The straightness of a 2 m machine axis depends on this part: it is the edge that a profile rail is pushed against.

The rail is 3360 mm long and 34 mm wide. Its foot lies on a ground seat 14 mm above a welded steel deck. The datum is the plane of the rail's rear side. The seat's own edge ends 0.5 mm short of that plane, under the rail. Fourteen clamps, 240 mm apart, press the rail back with up to 3.5 kN each, acting from the seat's level to 4.8 mm above it.

Bearing blocks pass over with their undersides 21.5 mm above the deck. The edge must be true to 5 µm in any metre once the deck is finished. Dry room, ten a year.

No separate bar 3.4 m long would stay true to 5 µm through fixing, so the edge is finished in place. An S235 flat bar is sawn to 3360 mm and welded to the deck. After stress relief its flank is ground in the same setting as the rail seats.

The bar is 18 mm high. That puts 4 mm of flank against the rail above the 14 mm seat, opposite the clamps, and leaves 3.5 mm under the passing blocks. One clamp's 3.5 kN spread over 240 x 4 mm is under 4 MPa.

The bar is 20 mm wide at its foot. Above 13 mm the flank is ground back by 0.5 mm, which leaves a ledge that meets the seat's edge. The ledge lies 1 mm below the rail's foot, so the wheel finishes the whole contact height and any corner it leaves stays clear of the rail.

The part in FreeCAD (millimetres):

```python
"""Y shoulder."""

import FreeCAD as App
import Part
from FreeCAD import Vector

GUIDE_LENGTH = 3360
SHOULDER_W = 20
SHOULDER_H = 18
LEDGE_W, LEDGE_H = 0.5, 13  # the shoulder's flank is ground back above this ledge

x = -GUIDE_LENGTH / 2
profile = Part.makePolygon([
    Vector(x, -LEDGE_W, 0),
    Vector(x, SHOULDER_W - LEDGE_W, 0),
    Vector(x, SHOULDER_W - LEDGE_W, SHOULDER_H),
    Vector(x, 0, SHOULDER_H),
    Vector(x, 0, LEDGE_H),
    Vector(x, -LEDGE_W, LEDGE_H),
    Vector(x, -LEDGE_W, 0),
])
part = Part.Face(profile).extrude(Vector(GUIDE_LENGTH, 0, 0))

result = part
Part.show(result)
```
